Where the rod of a hanging mock-up meets its 4 mm plywood deck, this part must carry the clamping force past the wood. With the deck's top face as datum, the deck has a 12.3 mm hole and lies on a metal plate with an 8.4 mm hole; from above comes a rod with an 11.1 mm shoulder and an M8 end 26.5 mm long, threaded over its last 15 mm, which also has to pass the 3.04 mm plate, a 1.6 mm washer and a 9.2 mm nut. The nut clamps with about 5 kN. A gyroscope's base begins 8 mm from the rod's axis, the craft is used indoors, and one piece is made a year.

Plywood would crush under 5 kN on so small a ring, so the force needs an unbroken metal path. A 12 mm spigot, 4 mm long like the deck is thick, passes through the hole and stands on the plate. Its end ring carries 5,000 / 47 = 107 MPa, and the ring under the rod's shoulder 5,000 / 37.5 = 133 MPa. Aluminium 6061-T6 takes that, and the part is turned from bar in two chuckings.

The flange is 15 mm across. It overlaps the deck's hole by 1.35 mm all round and still clears the gyroscope by 0.5 mm.

Its 6 mm height suits the rod. Below about 3 mm the nut would run off the thread, and above about 8.5 mm it would no longer be filled. The 8.1 mm bore guides the M8 end, with a small countersink to start it.

The spigot matches only the nominal sheet, so the plywood must be measured before turning.

CAD program (CadQuery, mm):

```python
"""Collar. Its flange lies on the deck at z = 0, and its spigot on the hub plate."""

import cadquery as cq

DECK_T = 4
COLLAR_D, COLLAR_H, COLLAR_EDGE = 15, 6, 0.8
COLLAR_BORE = 8.1
SPIGOT_D = 12
LEAD_IN = 0.3

collar = (
    cq.Workplane("XY")
    .circle(COLLAR_D / 2)
    .extrude(COLLAR_H)
    .faces(">Z")
    .edges()
    .chamfer(COLLAR_EDGE)
    .faces("<Z")
    .workplane()
    .circle(SPIGOT_D / 2)
    .extrude(DECK_T)
    .faces("<Z")
    .edges()
    .chamfer(LEAD_IN)
    .faces(">Z")
    .workplane()
    .cskHole(COLLAR_BORE, COLLAR_BORE + 2 * LEAD_IN, 90)
)

result = collar
```
